Four of these hold a welding positioner's two stands on a concrete floor; we need 600 a year. Each lies under a steel box girder 180 mm wide and is welded to it. Measure x from the girder's centreline, positive toward the machine's middle: the girder's walls are at x = -90 and +90. At one of the stands the machine's length ends at x = -90, so nothing may pass it. An M20 anchor holds each plate on the inner side, and the fitter must be able to raise the stand there by up to 5 mm to level it. The worst plate carries 13 kN down, or 4 kN up when the brake slams. Indoors, with grinding dust.

The plate is a flat blank, so it is laser cut from S235 and needs only one tapped hole. It is 295 × 80 × 15 mm: it runs under the girder's full width and 115 mm beyond it.

An M16 levelling screw stands at x = 122, 32 mm from the girder's wall. Should 13 kN ever stand on it, the plate sees 13,000 × 32 / 3000 mm³ = 139 MPa at the wall, against 235. A 10 mm plate would see 312 MPa and yield. With a 16 mm long screw, the thickness also leaves 11 mm of thread engaged when the stand is raised by 5 mm.

The 22 mm anchor hole lies at x = 172. Those 50 mm between the two keep the anchor's nut and washer clear of the levelling screw. Uplift of 4 kN there gives 4000 × 82 / 3000 = 109 MPa at the wall.

A raised plate can't stay on its screw alone. The screw's flat tip, 12 mm across, would press 13,000 / 113 mm² = 115 MPa onto the floor, and C25 concrete bears about 50 under so small a spot. The anchor also pulls 50 mm beyond the screw, whose hole leaves 64 × 15² / 6 = 2400 mm³: the plate yields there at 235 × 2400 / 50 = 11 kN, and an M20 anchor is usually tightened to 30 kN or more. So before the nut is tightened, the gap must be filled with steel shims, 80 mm wide and 130 mm long. A slot 24 mm wide and 100 mm deep lets them slide in round anchor and screw until they lie under the girder's wall. The machine's model still lacks these shims. They are a piece of their own, and their designer is asked for a set with each plate: one of 0.5 mm, one of 1 and two of 2, which fill any gap up to 5 mm in steps of 0.5.

The fitter levels the machine without workpieces, when its 1100 kg put 2.7 kN on a screw on average, or 24 MPa on the floor. The stand with the main drive is the heavier, but even twice the average would press only 48 MPa, against the 50 that the floor bears. Once the shims are in, the screw is turned back half a turn, so that the plate rests on them, and only then is the nut tightened. The load and an anchor's 30 kN together then press (13,000 + 30,000) / 8000 mm² = 5.4 MPa onto the floor.

CAD program (build123d, mm):

```python
"""Floor plate."""

import math
from typing import NamedTuple
from build123d import *

PZ = (0, 0, 1)
PITCH = {3: 0.5, 4: 0.7, 5: 0.8, 6: 1, 8: 1.25, 10: 1.5, 12: 1.75, 16: 2}  # ISO 261, coarse
LEAD_IN = 0.5  # chamfer on bores, pilots and shaft ends


class Holes(NamedTuple):
    """Like holes in one face. out points out of the metal; depth is a tapped hole's thread, or the wall if it goes through."""

    spots: list
    out: tuple
    d: float
    depth: float
    kind: str = "plain"  # plain, tapped, fit (H7) or countersunk
    through: bool = True
    sink: tuple = ()
    fine: float = 0

    @property
    def pitch(self):
        return self.fine or PITCH[self.d]

    @property
    def core(self):
        return math.ceil(round(10 * (self.d - self.pitch), 3)) / 10

    def places(self, lift=0):
        return [Plane(Vector(p) + Vector(self.out) * lift, z_dir=self.out).location for p in self.spots]

    def backs(self, lift=0):
        """The places at the holes' other ends."""
        return [place * Rot(180, 0, 0) for place in self.places(-self.depth - lift)]


FLOOR_T = 15
FLOOR_W = 80
FLOOR_BACK = 90
FLOOR_OUT = 205
ANCHOR_D, ANCHOR_X, JACK_X, PLATE_CORNER = 22, 172, 122, 8  # holes for M20 anchors
JACK_TAP = Holes([(JACK_X, 0, FLOOR_T)], PZ, 16, FLOOR_T, "tapped")  # levelling screw, turned back once shims carry the plate


def drill(*patterns):
    """Cuts hole patterns into the piece that is being built."""
    for holes in patterns:
        r = holes.d / 2
        line = [(r, 0), (r, -holes.depth)]
        if holes.kind == "fit":
            line[:1] = [(r + LEAD_IN, 0), (r, -LEAD_IN)]
        elif holes.kind == "countersunk":
            line[:1] = [(holes.sink[0] / 2, 0), (r, r - holes.sink[0] / 2)]
        elif holes.sink:
            line[:1] = [(holes.sink[0] / 2, 0), (holes.sink[0] / 2, -holes.sink[1]), (r, -holes.sink[1])]
        if holes.kind == "tapped" and not holes.through:  # drilled two pitches past the thread
            line += [(holes.core / 2, -holes.depth), (holes.core / 2, -holes.depth - 2 * holes.pitch)]
        cutter = Solid.revolve(Face(Wire.make_polygon([(x, 0, z) for x, z in [(0, 0), *line, (0, line[-1][1])]])), 360, Axis.Z)
        with Locations(*holes.places()):
            add(cutter, mode=Mode.SUBTRACT)


def rounded(w, h, r, at=(0, 0)):
    with BuildSketch() as sketch:
        with Locations(at):
            RectangleRounded(w, h, r)
    return sketch.sketch


def plate(sketch, t, *patterns):
    with BuildPart() as piece:
        extrude(sketch, t)
        drill(*patterns)
    return piece.part


anchor = Holes([(ANCHOR_X, 0, FLOOR_T)], PZ, ANCHOR_D, FLOOR_T)

result = plate(rounded(FLOOR_OUT + FLOOR_BACK, FLOOR_W, PLATE_CORNER, ((FLOOR_OUT - FLOOR_BACK) / 2, 0)), FLOOR_T, anchor, JACK_TAP)
```
